The cabinet of a patient hoist stands against a column. Three runs of 8 mm rope leave it upward, and I need its lid. The lid stays in place while the door is open.

Datum: the column's face and the inside of the cabinet's fixed rear sheet, which stands square to it.
- The lid lies on the upper edge of the cabinet's back and is carried by the rear sheet, 1.5 mm steel.
- The door's front sheet closes 300 mm from the rear sheet. The upper edge of its sloping side closes 229 mm from the column.
- The ropes pass 150 mm from the rear sheet, at 50, 120 and 190 mm from the column. The last one wanders up to 12 mm either way, parallel to the column's face, as it winds on its drum. None may rub.

No load but a hand. Indoors, painted like the rest; 60 a year.

With no load to carry, a flat sheet is enough: 1.5 mm DC01, cut by laser, welded to the rear sheet along one edge and resting on the back. It needs no folds.

The size comes from the door. The lid is 299.5 mm long, which leaves 0.5 mm to the front sheet. It runs from 1 to 228 mm off the column, about 1 mm short of the door's sloping side. The door can then swing without catching a fixed edge.

The rope that wanders sets the openings. With its own thickness it sweeps 16 mm to each side, so its slot is 36 mm long and 20 mm wide, with round ends. That leaves 2 mm at the ends of its walk and 6 mm across. The other two ropes run straight and would need less, but get the same slot.

CAD program (build123d, mm):

```python
"""Cabinet top. With the rear it stays on the frame, so that the door opens while the rope is rigged and the mains are wired.
x runs from the rear sheet toward the door's front sheet, and y away from the column; the origin lies 150 mm from the inside of the rear sheet and 85 mm off the column's face, on the lid's upper face."""

import math
from build123d import *

COLUMN_Y = 580
COLUMN = (200, 120)
SHEAVE_R = 35
ROPE_Y = 690
CABINET_W, CABINET_Y, CABINET_Z, CABINET_KNEE = 300, 960, (30, 1270), 1010


def outline(corners):
    """A sketch through corners (x, y) or (x, y, radius)."""
    points, ends, edges = [Vector(*c[:2]) for c in corners], [], []
    for k, corner in enumerate(corners):
        here, radius = points[k], corner[2] if len(corner) > 2 else 0
        back, on = (points[k - 1] - here).normalized(), (points[(k + 1) % len(points)] - here).normalized()
        half = math.radians(back.get_angle(on)) / 2
        run = radius / math.tan(half)
        crown = here + (back + on).normalized() * (radius / math.sin(half) - radius) if radius else None
        ends.append((here + back * run, crown, here + on * run))
    for (start, crown, end), (following, _, _) in zip(ends, ends[1:] + ends[:1]):
        if crown is not None:
            edges.append(Edge.make_three_point_arc(start, crown, end))
        if (following - end).length > 1e-5:
            edges.append(Edge.make_line(end, following))
    return Face(Wire(edges))


def rect(x0, x1, y0, y1, r=0):
    return outline([(x0, y0, r), (x1, y0, r), (x1, y1, r), (x0, y1, r)])


def centred(w, h, r=0, x=0, y=0):
    return rect(x - w / 2, x + w / 2, y - h / 2, y + h / 2, r)


def prism(sketch, start, end, mode=Mode.ADD, plane=Plane.XY):
    extrude(plane.offset(start) * sketch, end - start, dir=plane.z_dir, mode=mode)


def block(x0, x1, y0, y1, z0, z1, mode=Mode.ADD):
    prism(rect(x0, x1, y0, y1), z0, z1, mode)


COLUMN_OUT = COLUMN_Y + COLUMN[1] / 2
SUPPORT_Y = ROPE_Y + SHEAVE_R
BACK_Y = COLUMN_OUT - SUPPORT_Y
HOOD_T = 1.5
HOOD_Y = CABINET_Y - SUPPORT_Y
HOOD_PATH = [(HOOD_Y - 90, CABINET_Z[1]), (HOOD_Y, CABINET_KNEE, 2.25), (HOOD_Y, CABINET_Z[0])]
ROPE_FALLS = (-SHEAVE_R, SHEAVE_R, 3 * SHEAVE_R)

with BuildPart() as top:
    block(-CABINET_W / 2, CABINET_W / 2 - 0.5, BACK_Y + 1, HOOD_PATH[0][0] - 2, -HOOD_T, 0)
    for y in ROPE_FALLS:
        prism(centred(36, 20, 10, 0, y), -HOOD_T, 0, Mode.SUBTRACT)  # the taut rope runs clear

result = top.part
```
